In each shoulder of a two-arm robot, this part joins the output of the first drive to the plate that carries the second, square to it. Four are needed a year.

- Drive output: a flat face of 50 mm with a 20 mm pilot, 2 mm high, six M4 threads right through its 8.5 mm thickness on a 41 mm circle, and a 3 mm dowel on the same circle, pointing toward the second plate.
- The drive's fixed mount lies 1 mm behind that face.
- Second plate: 8 mm thick and 66 mm wide, its near face 46 mm from the drive's axis. It has four 5.5 mm holes in two rows, 5 and 15 mm in front of the drive's face, 26 mm either side of the middle, and two 4 mm holes between the rows, 16 mm either side, for dowels pressed into this part. The dowels' holes are drilled and reamed through the second plate into this part, with the two screwed together, and the pair is marked.
- The second drive, 76 mm across, stands alongside this part, its housing 21 mm in front of the first drive's face. Part and screw heads must stay within that.
- The whole arm hangs on this corner: 39 N m held, 80 N m at peak, in any direction, the thin way of the corner included.

The corner decides the thickness. Four M5 screws at 6.4 kN press the edge face against the second plate. Across a face of thickness t it stays fully shut up to 4 × 6.4 kN × t / 6. With 20 mm that is 85 N m, just over the 80 N m peak; 18 mm would give 77 and open.

So the part is a 20 mm plate of 7075, chosen for strong threads in its edge, and milled. A round end of 33 mm radius surrounds the drive's flange and runs out at the same 66 mm width to the straight edge.

The six M4 heads are sunk 16.2 mm deep, leaving 3.8 mm under them. A 12 mm screw then reaches 8.2 mm into the flange. The side toward the drive stays flat, as the mount is only 1 mm away.

In the edge are four M5 holes 13 mm deep, and two reamed holes that hold half of each 16 mm dowel.

The model, in CadQuery:

```python
"""Shoulder flange plate. Sits on a unit's flange, whose face lies at z = 20; the M4 heads go in from z = 0, and the second plate lies against the edge at x = 46."""

import cadquery as cq

CLEAR = {1.6: 1.8, 2.5: 2.9, 3: 3.4, 4: 4.5, 5: 5.5, 6: 6.6}  # clearance holes; tapped holes are drawn at the thread's size
COUNTERBORE = {2.5: 4.8, 3: 6.2, 4: 7.6}
LEAD_IN = 0.4
NIP, PIN_ROOM = 0.02, 1  # a dowel's hole is reamed so much smaller and deeper

# The unit's flange
unit_plate = 8  # thickness of the plate that carries the unit
unit_screw = 4
count = 6
head_circle = 41
pilot = 20
dowel = 3
z_nose = unit_plate + 1

ROLL_FACE = 55
GRIP = {4: 3.8, 3: 2.8}  # left under a sunk head
EDGE_DEPTH = 13
PIN_L = {3: 12, 4: 16}  # hardened dowels, pressed in by half their length

# Where a link plate is screwed and dowelled onto the foot of the next
width = 66
foot = 20  # its height
screw = 5
column_pitch = 52
row_pitch = 10
pin = 4
pin_pitch = 32

reach = ROLL_FACE - z_nose
radius = width / 2

# A round end that runs out to a straight edge.
plate = (
    cq.Workplane("XY")
    .moveTo(0, radius)
    .lineTo(reach, radius)
    .lineTo(reach, -radius)
    .lineTo(0, -radius)
    .threePointArc((-radius, 0), (0, radius))
    .close()
    .extrude(foot)
)

# Flange seat
plate = (
    plate.faces(">Z").workplane(origin=(0, 0, foot))
    .cskHole(pilot, pilot + 2 * LEAD_IN, 90)
    .faces("<Z").workplane(origin=(0, 0, 0))
    .polarArray(head_circle / 2, 180 / count, 360, count)
    .cboreHole(CLEAR[unit_screw], COUNTERBORE[unit_screw], foot - GRIP[unit_screw])
    .faces("<Z").workplane(origin=(0, 0, 0))
    .pushPoints([(head_circle / 2, 0)])
    .hole(dowel)
)

# Foot holes
plate = (
    plate.faces(">X").workplane(origin=(reach, 0, foot / 2))
    .rarray(column_pitch, row_pitch, 2, 2)
    .hole(screw, EDGE_DEPTH)
    .faces(">X").workplane(origin=(reach, 0, foot / 2))
    .pushPoints([(-pin_pitch / 2, 0), (pin_pitch / 2, 0)])
    .hole(pin - NIP, PIN_L[pin] / 2 + PIN_ROOM)
)

result = plate
```
